Under each rotor of a four-rotor aircraft, a lamp shines down through the arm's floor so that the pilot can tell front from rear. This part closes that opening and lets the light out.

- Opening: a round hole of 12.6 mm in a floor 1.3 mm thick. The part goes in from inside and must not fall out.
- Lamp board: 6.7 mm above the floor's inner face, with the lamp on the hole's axis.
- Two posts stand on the floor; their nearest sides are 8.6 mm from the axis.
- The outside should be flush, as the arm is set down on the ground when removed.
- Sunlight, vibration, 0 to 40 °C.
- 10,000 a year.

A stepped disc does the job. The 12.5 mm plug fills the hole with 0.05 mm a side, and a wider flange inside keeps it from dropping through.

The flange is 14.6 mm across, which gives a 1 mm ledge all round for glue. At 7.3 mm radius it clears the posts by 1.3 mm. It is 1.2 mm thick, leaving 5.5 mm below the lamp board.

The plug is 1.3 mm long, equal to the floor, so the outside is flush. A 0.4 mm chamfer on its outer edge leads it into the hole. Clear polycarbonate passes the light and takes knocks. It must be a UV-stabilised grade, as the plain one yellows and turns brittle in sunlight. At 10,000 a year injection moulding is the obvious process. The steps all face one way, so a plain two-part mould is enough.

The model, in CadQuery:

```python
"""Arm lens."""

import cadquery as cq

ARM_LENS_D, ARM_LENS_FLANGE = 12.5, (14.6, 1.2)
ARM_WALL = 1.3

flange = cq.Workplane("XY").circle(ARM_LENS_FLANGE[0] / 2).extrude(ARM_LENS_FLANGE[1])

lens = (
    cq.Workplane("XY")
    .circle(ARM_LENS_D / 2)
    .extrude(-ARM_WALL)
    .union(flange)
    .faces("<Z")
    .edges()
    .chamfer(0.4)
)

result = lens
```
